Housing for the drive shaft of a soft serve beater, bolted behind the freezing cylinder. Lengths are from its front face, which lies on a bulkhead.

- Bearings: two 6005 (25 x 47 x 12 mm). The shaft's shoulder is at 24 mm, and a 20 mm spacer parts the inner rings. A pulley follows at 68 mm.
- A 46.95 mm spigot on the cylinder's cover enters the front by 3 mm and sets the axis.
- Four M6 screws at radius 57 mm, at 45° to the vertical.
- Belt pull about 640 N running and 1,200 N at worst, 87 mm from the front face. The beater pushes the shaft backwards with up to 400 N.
- Mix that leaks past the seal in front must not reach the bearings; a tray lies below.
- Speed 233 rpm.
- 200 a year.

Belt pull acts 25 mm behind the rear bearing's middle, and the bearings are 32 mm apart. So at worst the rear one carries 1,200 x 57 / 32 = 2,140 N and the front one 940 N, which a 6005 bears easily at this speed.

The backward push decides the shoulders. The front bearing goes in from the front and rests on a shoulder at 36 mm, which takes the 400 N. The rear one stands 0.5 mm off its own shoulder, so the spacer sets the distance and the two don't fight.

Both seats are 46.98 mm for a press fit. The front bore runs out at that size, so it also takes the cover's spigot. The body is 66 mm, with a 9.5 mm wall, on a flange of 130 x 10 mm.

A 6 mm hole points down at 15 mm, ahead of the bearings, and lets a leak out.

6061-T6 is turned from a sawn blank, then drilled.

The model, in CadQuery:

```python
"""Bearing cartridge. Its origin is in the middle of the front face; z points to the back and y points down."""

import cadquery as cq

CLEAR = {2: 2.4, 3: 3.4, 4: 4.5, 5: 5.5, 6: 6.6, 8: 9, 10: 11}  # ISO 273 medium clearance holes
PRESS = 0.02  # bearing seats are so much under size

B6005 = (25, 47, 12)
COVER_D = 130
COVER_BOLTS = (57, 45, 360, 4)  # radius, start angle, full angle, count
CARTRIDGE_D = 66
CARTRIDGE_L = 68
CARTRIDGE_FLANGE = 10
CARTRIDGE_SEAT = 24
SHOULDER_D = 42

DRIVE_SEAT, DRIVE_FLOAT = B6005[1] - PRESS, 0.5  # the rear bearing stands so far off its shoulder

flange = cq.Workplane("XY").circle(COVER_D / 2).extrude(CARTRIDGE_FLANGE).edges("%CIRCLE").chamfer(0.5)
barrel = cq.Workplane("XY").circle(CARTRIDGE_D / 2).extrude(CARTRIDGE_L).faces(">Z").edges().chamfer(1)
front_seat = cq.Workplane("XY").circle(DRIVE_SEAT / 2).extrude(CARTRIDGE_SEAT + B6005[2])

cartridge = (
    flange.union(barrel)
    .faces(">Z").workplane(origin=(0, 0, CARTRIDGE_L))
    .cboreHole(SHOULDER_D, DRIVE_SEAT, B6005[2] + DRIVE_FLOAT)
    .cut(front_seat)
    .faces("<Z or >Z").edges(cq.selectors.RadiusNthSelector(0)).chamfer(0.6)
)

bolt_holes = cq.Workplane("XY").polarArray(*COVER_BOLTS).circle(CLEAR[6] / 2).extrude(CARTRIDGE_FLANGE)

# a leak past the seal drains here, into the drip tray
drain = cq.Workplane("XZ").center(0, 15).circle(6 / 2).extrude(-COVER_D)

result = cartridge.cut(bolt_holes).cut(drain)
```
